Two axes of a robot, the roll of its gripper and the pan of its camera head, are each driven by a small gear motor through one pair of spur gears. The same pinion serves both.

- Driven gear: 42 teeth, module 0.8, 20° pressure angle, 6 mm wide, its axis 24 mm from the motor's.
- The driven gear begins 5 mm from the motor's face at the gripper and 4.5 mm at the head.
- Motor shaft: 5.98 mm across and 10.6 mm long, with a flat 0.5 mm deep from 4 mm onward.
- Room round the pinion: an 18 mm bore.
- Peak torque on the driven gear: 6 N m, in both directions.
- Number needed: 800 a year.

The centre distance settles the teeth: 2 × 24/0.8 − 42 = 18, enough to avoid undercutting at 20°. The tips are 16 mm across, which leaves 1 mm all round in the bore.

At peak the pinion carries 6 × 18/42 = 2.6 N m, or about 360 N at the pitch circle. Over a face of 6 mm that bends the tooth roots with roughly 240 MPa. Each pinion tooth also meets the mesh more than twice as often as a gear tooth. So the pinion is 42CrMo4, turned and hobbed, then hardened and tempered.

The 6 mm bore is broached with a flat to match the shaft, so torque passes by shape, and retaining compound stops the pinion from creeping along the shaft. Between bore and tooth root 3.2 mm of steel remains. The pinion is a plain disc as wide as its partner, and its teeth are thinned by 0.08 mm for backlash.

CAD program (CadQuery, mm):

```python
"""Small pinion."""

import math
import cadquery as cq


def polar(r, angle):
    return (r * math.cos(math.radians(angle)), r * math.sin(math.radians(angle)))


BACKLASH = 0.08
SMALL_PINION = (0.8, 18, 6)  # module, teeth, width
GEARMOTOR_SHAFT = 6
SHAFT_FLAT = 0.5


def flatted(d, depth, length):
    x = d / 2 - depth
    y = math.sqrt((d / 2) ** 2 - x**2)
    return (
        cq.Workplane("XY")
        .moveTo(x, -y)
        .lineTo(x, y)
        .threePointArc((-d / 2, 0), (x, -y))
        .close()
        .extrude(length)
    )


def spur_outline(module, teeth):
    """Involute teeth, 20 degrees, with a tooth on +x."""
    pitch = module * teeth / 2
    base, root, tip = pitch * math.cos(math.radians(20)), pitch - 1.25 * module, pitch + module

    def half(r):
        unrolled = [math.tan(a) - a for a in (math.radians(20), math.acos(min(base / r, 1)))]
        return math.degrees((math.pi * module / 2 - BACKLASH) / (2 * pitch) + unrolled[0] - unrolled[1])

    flank = [max(base, root), (max(base, root) + tip) / 2, tip]
    step = 360 / teeth
    outline = cq.Workplane("XY").moveTo(*polar(root, -half(root)))
    for k in range(teeth):
        at = 360 * k / teeth
        rising = [polar(r, at - half(r)) for r in flank]
        falling = [polar(r, at + half(r)) for r in reversed(flank)]
        if base > root:
            outline = outline.lineTo(*rising[0])
        outline = (
            outline.threePointArc(rising[1], rising[2])
            .threePointArc(polar(tip, at), falling[0])
            .threePointArc(falling[1], falling[2])
        )
        if base > root:
            outline = outline.lineTo(*polar(root, at + half(root)))
        outline = outline.threePointArc(polar(root, at + step / 2), polar(root, at + step - half(root)))
    return outline.close()


module, teeth, width = SMALL_PINION
shaft = GEARMOTOR_SHAFT
depth = SHAFT_FLAT

pinion = spur_outline(module, teeth).extrude(width).cut(flatted(shaft, depth, width))

result = pinion
```
